A rack drawer full of electronics tips forward when it is pulled out. Near its rear end, one piece on each side must hold it down under the lip of its rail, and slide there without grease.

Measure from the drawer's lower outer edge: x outward from its side wall, z up. The rail's ledge is at z 0, its upright web at x 6.5, and the underside of its lip at z 42.5, covering x 1 to 6.5. The bend between web and lip has an inside radius of 1.5 mm, so the lip is flat only up to x 5. Button-head screws in the web stand 2.2 mm proud, are 7.6 mm across and lie at z 20.5; the piece must pass them. Along the drawer there is room from 590 to 645 mm behind the front panel.

Each side takes up to 80 N upward. The drawer wall is 1.5 mm aluminium, with two M4 clinch nuts pressed in from inside at z 35, 609 and 631 mm behind the front panel. The rail is powder-coated steel. We need 80 a year.

Acetal slides dry on painted steel and will not scrape the coating, so the runner is a plain milled acetal block with no separate liner.

It is 5.5 mm thick, which leaves 1 mm to the web and puts 4.5 mm of it under the lip. A sharp upper outer edge would reach 0.5 mm into the rail's bend and land there before the flat top meets the lip. That edge therefore has a chamfer of 1.5 mm at 45°, which clears the bend even with the runner against the web and leaves 3 mm under the flat of the lip. It is 40 mm long, with 30 mm of flat between its rounded corners, so 80 N gives 80 / (3 × 30) = 0.89 MPa, a light load for acetal. Its height of 39 mm leaves 1 mm under the lip when it is centred at z 22, so the drawer tips very little before it is caught.

The rail's screw heads would foul a flat face by 1.2 mm. A groove 10 mm wide and 2.5 mm deep runs the full length and clears them by 1.3 mm. Two countersunk M4 screws, 22 mm apart, sit above the groove with their heads flush. The corners are rounded to 5 mm.

CAD program (build123d, mm):

```python
"""Drawer runner."""

from functools import cache
from build123d import *

CLEAR = {2: 2.4, 2.5: 2.9, 3: 3.4, 4: 4.5, 5: 5.5, 6: 6.6, 8: 9}
UP = (0, 0, 1)
BOTH = (-1, 1)
SHELF_Z = 312
RACK_U = 44.45
RACK_UNITS = 8
RACK_HOLES = [u * RACK_U + z for u in range(RACK_UNITS) for z in (6.35, RACK_U / 2, RACK_U - 6.35)]
RAIL_HOLES = (RACK_HOLES[15], RACK_HOLES[17])
DRAWER_Z = 536
SLIDE_H = 44
RUNNER = (5.5, 40, 39)
RUNNER_SCREW = (11, 13)
RUNNER_GROOVE = (10, 2.5)
RUNNER_CHAMFER = 1.5  # the inside radius of the rail's bend


def plan(z):
    return Plane.XY.offset(z)


def spots(way, points, frame=Pos()):
    """Places on a face that looks this way."""
    return [frame * Plane(origin=p, z_dir=way).location for p in points]


def outline(plane, *corners):
    """A sketch through corners (u, v) or (u, v, radius)."""
    with BuildSketch(plane) as sketch:
        with BuildLine():
            Polyline(*(c[:2] for c in corners), close=True)
        make_face()
        for u, v, radius in (c for c in corners if len(c) == 3):
            fillet(sketch.vertices().sort_by_distance((u, v, 0))[0], radius)
    return sketch.sketch


def pad(sketch, plane, amount, mode=Mode.ADD):
    extrude(sketch, amount=amount, dir=plane.z_dir, mode=mode)


def profile(plane, amount, *corners, mode=Mode.ADD):
    """Sketches an outline on the plane and extrudes it."""
    pad(outline(plane, *corners), plane, amount, mode)


def block(xs, ys, zs, radius=0, mode=Mode.ADD):
    """A rectangle between limits, extruded upward; its upright edges may be rounded."""
    (x0, x1), (y0, y1), (z0, z1), r = sorted(xs), sorted(ys), sorted(zs), (radius,) * bool(radius)
    profile(plan(z0), z1 - z0, (x0, y0, *r), (x1, y0, *r), (x1, y1, *r), (x0, y1, *r), mode=mode)


def pocket(xs, ys, zs, radius=0):
    block(xs, ys, zs, radius, Mode.SUBTRACT)


def about(middle, size):
    return middle - size / 2, middle + size / 2


def countersink(way, points, m, depth):
    """For ISO 10642 heads."""
    with Locations(*spots(way, points)):
        CounterSinkHole(CLEAR[m] / 2, 1.12 * m, depth, 90)


BRACKET_Z = SHELF_Z + sum(RAIL_HOLES) / 2 - DRAWER_Z
RUNNER_Z = SLIDE_H / 2


@cache
def make_drawer_runner():
    """From the middle of its back, which lies on the drawer's wall at z 22 of the brief. Here x runs along the drawer, y up and z outward. Its groove passes the rail's screws, and its chamfer the bend under the lip."""
    (t, length, h), (width, depth) = RUNNER, RUNNER_GROOVE
    with BuildPart() as part:
        block(about(0, length), about(0, h), (0, t), 5)
        pocket(about(0, length), about(BRACKET_Z - RUNNER_Z, width), (t - depth, t))
        profile(Plane.YZ.offset(-length / 2), length, (h / 2 - RUNNER_CHAMFER, t), (h / 2, t - RUNNER_CHAMFER), (h / 2, t), mode=Mode.SUBTRACT)
        countersink(UP, [(s * RUNNER_SCREW[0], RUNNER_SCREW[1], t) for s in BOTH], 4, t)
    return part.part


result = make_drawer_runner()
```
